Each hoist has two pawls, and each pawl needs a pin to turn on: 400 pins a year. The datum is the outer face of the hoist's side plate, which is 8 mm thick with a 12 mm hole.

A sheet cover, 1.5 mm thick with a 12.5 mm hole, lies on that face, and the pins must hold it there. The pawl is 6 mm thick with a 10 mm hole. Its near face runs 21.1 mm out from the plate, and it must swing freely without coming off. Rivet heads on a hand wheel sweep past 34 mm out. Behind the plate there is a 36 mm space up to the next one.

The pawl pushes sideways with 520 N at proof load. The pin must never work loose, since the load hangs on it. Dust and some damp get in.

The pin stands out from one plate, so its root is what matters. It is turned from C45 as a row of steps, each with one job.

A 12.03 mm seat presses into the plate. An M10 thread, 16.5 mm long, goes on through for a lock nut. An 18 mm shoulder, 19.3 mm long, traps the sheet cover against the plate and carries the pawl out to its place. On the seat, at the plate's face, the push acts 24.1 mm away: 520 × 24.1 = 12.5 N·m, or 73 MPa.

The pawl turns on a 9.8 mm journal 7 mm long, which gives it 1 mm of end play. An 8 mm groove beyond it takes a spring clip. The tip ends about 31 mm from the plate, 3 mm short of the rivet heads. Zinc keeps rust off the journal.

The model, in FreeCAD:

```python
"""Pawl pin. z runs outward from the tip of the thread; the plate's outer face lies at z = 22."""

import FreeCAD as App
import Part
from FreeCAD import Vector

CHAMFER = 0.8
PAWL_PIN = [(10, 16.5), (12.03, 7), (18, 19.3), (9.8, 7), (8, 1.05), (9.8, 2)]  # M10; groove for DIN 6799 8


def length(steps):
    return sum(h for _, h in steps)


def contour(steps, chamfer=CHAMFER):
    """(radius, z) along a stepped shaft with both ends chamfered."""
    points = [(d / 2, length(steps[:k + end])) for k, (d, _) in enumerate(steps) for end in (0, 1)]
    (r0, _), (r1, top) = points[0], points[-1]
    return [(r0 - chamfer, 0), (r0, chamfer), *points[1:-1], (r1, top - chamfer), (r1 - chamfer, top)]


steps = PAWL_PIN

points = [Vector(r, 0, z) for r, z in [*contour(steps), (0, length(steps)), (0, 0)]]
profile = Part.Face(Part.makePolygon(points + points[:1]))

result = profile.revolve(Vector(0, 0, 0), Vector(0, 0, 1), 360)
Part.show(result)
```
